This adapter is the top of an artificial foot and carries the standard pyramid by which the foot is aligned, up to 7° each way. With the dome's centre as datum, the dome has 25 mm radius and 40 mm diameter, the pyramid is 12 mm high, 16 mm across its tip, with faces at 15°, and the receiver on it has a lower rim 38.4 mm across at 17.85 mm up. The foot's flat top lies 11 mm up, with an 18 mm bore 14 mm deep on the axis, through which an M10 bolt, tightened to 30 N m, reaches to 8.5 mm up, and a 4.4 mm hole 28 mm ahead for a 4 mm spring pin. A 100 kg wearer loads it with 1,000 N acting 122 mm ahead, in sweat and rain, on 200 feet a year.

The pyramid takes set screws, so the piece is of hardened stainless steel 420. It is investment cast, since plate and pyramid from solid would waste most of a bar; dome and underside are then turned.

Toe-off tries to tip the adapter with 122 N m. The bolt pulls with about 30 / (0.2 x 0.010) = 15 kN, and a plate 66 mm long lets it resist with 15 kN x 0.032 m = 480 N m. The plate is lozenge shaped, long fore and aft where the moment acts, and 42 mm wide.

It is 4 mm thick. Its top is then 15 mm up, and the receiver's rim, tilted 7°, comes down to 15.4 mm and still clears it.

A 17.9 mm spigot, 13 mm long, centres the adapter in the foot and gives the bolt 10.5 mm of thread. The pin, pressed into a 4 mm hole near the plate's front end, stops it turning.

The model, in FreeCAD:

```python
"""Foot adapter."""

import math
import FreeCAD as App
import Part
from FreeCAD import Vector

ANKLE_Z = 71  # centre of the foot's dome
DOME_R, DOME_D = 25, 40
PYRAMID, PYRAMID_H, PYRAMID_CORNERS, PYRAMID_SLOPE, PYRAMID_ROOT = 16, 12, 20, 15, 2  # the last is the radius at the foot of its faces
DOME_EDGE = math.sqrt(DOME_R**2 - (DOME_D / 2) ** 2)
PYRAMID_FOOT = math.sqrt(DOME_R**2 - (PYRAMID_CORNERS / 2) ** 2)
PYRAMID_TOP = PYRAMID_FOOT + PYRAMID_H
SET_SCREW_ANGLES = (0, 90, 180, 270)
FOOT_TOP = 82
LOZENGE, LOZENGE_END, LOZENGE_SIDE = 66, 8, 21  # the adapter's plate: length, end radius, side radius
ADAPTER_SPIGOT = (18, 13)
FOOT_PIN_X = 28
FOOT_PIN = 4
FOOT_BOLT = 10
ADAPTER_TAP, ADAPTER_DRILL = 13.5, 16.2  # depths of the foot bolt's thread and of its core hole


def way(angle):
    return Vector(math.cos(math.radians(angle)), math.sin(math.radians(angle)), 0)


def half_section(points):
    """The half section of a turned shape from (diameter, height) points; a third number is the radius of the arc that ends there."""
    corners = [(0, points[0][1]), *points, (0, points[-1][1])]
    edges = []
    for a, b in zip(corners, corners[1:] + corners[:1]):
        start, end = Vector(a[0] / 2, 0, a[1]), Vector(b[0] / 2, 0, b[1])
        if len(b) > 2:
            chord = end - start
            bulge = b[2] - math.sqrt(b[2] ** 2 - (chord.Length / 2) ** 2)
            outward = Vector(chord.z, 0, -chord.x).normalize()
            middle = (start + end) * 0.5 + outward * bulge
            edges.append(Part.Arc(start, middle, end).toShape())
        else:
            edges.append(Part.LineSegment(start, end).toShape())
    return Part.Face(Part.Wire(edges))


def turned(profile):
    return half_section(profile).revolve(Vector(0, 0, 0), Vector(0, 0, 1), 360)


DOME = [(DOME_D, DOME_EDGE), (PYRAMID_CORNERS, PYRAMID_FOOT, DOME_R), (PYRAMID_CORNERS, PYRAMID_TOP - 0.5), (PYRAMID_CORNERS - 1, PYRAMID_TOP)]


def pyramid_flanks():
    """What is missing from the round stub: four faces that lean outward, each with a round root."""
    slope = math.radians(PYRAMID_SLOPE)
    deep = (PYRAMID_H + 0.2) * math.cos(slope) - (PYRAMID_CORNERS - PYRAMID) / 2 * math.sin(slope)  # its floor just grazes the dome
    flank = Part.makeBox(PYRAMID, 2 * PYRAMID, 2 * PYRAMID_H, Vector(0, -PYRAMID, -deep))
    root = [e for e in flank.Edges if e.CenterOfMass.distanceToPoint(Vector(0, 0, -deep)) < 1e-3]
    flank = flank.makeFillet(PYRAMID_ROOT, root)
    flank.rotate(Vector(0, 0, 0), Vector(0, 1, 0), PYRAMID_SLOPE)
    flank.translate(Vector(PYRAMID / 2, 0, PYRAMID_TOP))
    return [flank.rotated(Vector(0, 0, 0), Vector(0, 0, 1), angle) for angle in SET_SCREW_ANGLES]


def dome_with_pyramid(profile):
    dome = turned(profile)
    for flank in pyramid_flanks():
        dome = dome.cut(flank)
    return dome


def lozenge(inset):
    side, end, reach = LOZENGE_SIDE - inset, LOZENGE_END - inset, LOZENGE / 2 - LOZENGE_END
    slant = math.degrees(math.acos((side - end) / reach))
    near, far = way(slant) * side, way(slant) * end + Vector(reach, 0, 0)
    outline = [
        Part.Arc(Vector(far.x, -far.y, 0), Vector(reach + end, 0, 0), far),
        Part.LineSegment(far, near),
        Part.Arc(near, Vector(0, side, 0), Vector(-near.x, near.y, 0)),
        Part.LineSegment(Vector(-near.x, near.y, 0), Vector(-far.x, far.y, 0)),
        Part.Arc(Vector(-far.x, far.y, 0), Vector(-reach - end, 0, 0), Vector(-far.x, -far.y, 0)),
        Part.LineSegment(Vector(-far.x, -far.y, 0), Vector(-near.x, -near.y, 0)),
        Part.Arc(Vector(-near.x, -near.y, 0), Vector(0, -side, 0), Vector(near.x, -near.y, 0)),
        Part.LineSegment(Vector(near.x, -near.y, 0), Vector(far.x, -far.y, 0)),
    ]
    return Part.Face(Part.Wire([piece.toShape() for piece in outline]))


ADAPTER_UNDER = FOOT_TOP - ANKLE_Z
ADAPTER_END = ADAPTER_UNDER - ADAPTER_SPIGOT[1]
ADAPTER_SPIGOT_PROFILE = [(ADAPTER_SPIGOT[0] - 1.2, ADAPTER_END), (ADAPTER_SPIGOT[0] - 0.1, ADAPTER_END + 0.55), (ADAPTER_SPIGOT[0] - 0.1, ADAPTER_UNDER)]

adapter = lozenge(0).extrude(Vector(0, 0, DOME_EDGE - ADAPTER_UNDER))
adapter.translate(Vector(0, 0, ADAPTER_UNDER))
adapter = adapter.fuse(turned(ADAPTER_SPIGOT_PROFILE))
adapter = adapter.fuse(dome_with_pyramid(DOME)).removeSplitter()
adapter = adapter.cut(Part.makeCylinder(FOOT_BOLT / 2, ADAPTER_TAP, Vector(0, 0, ADAPTER_END)))
adapter = adapter.cut(Part.makeCylinder((FOOT_BOLT - 1.5) / 2, ADAPTER_DRILL, Vector(0, 0, ADAPTER_END)))
adapter = adapter.cut(Part.makeCylinder(FOOT_PIN / 2, DOME_R, Vector(FOOT_PIN_X, 0, 0)))

result = adapter.removeSplitter()
Part.show(result)
```
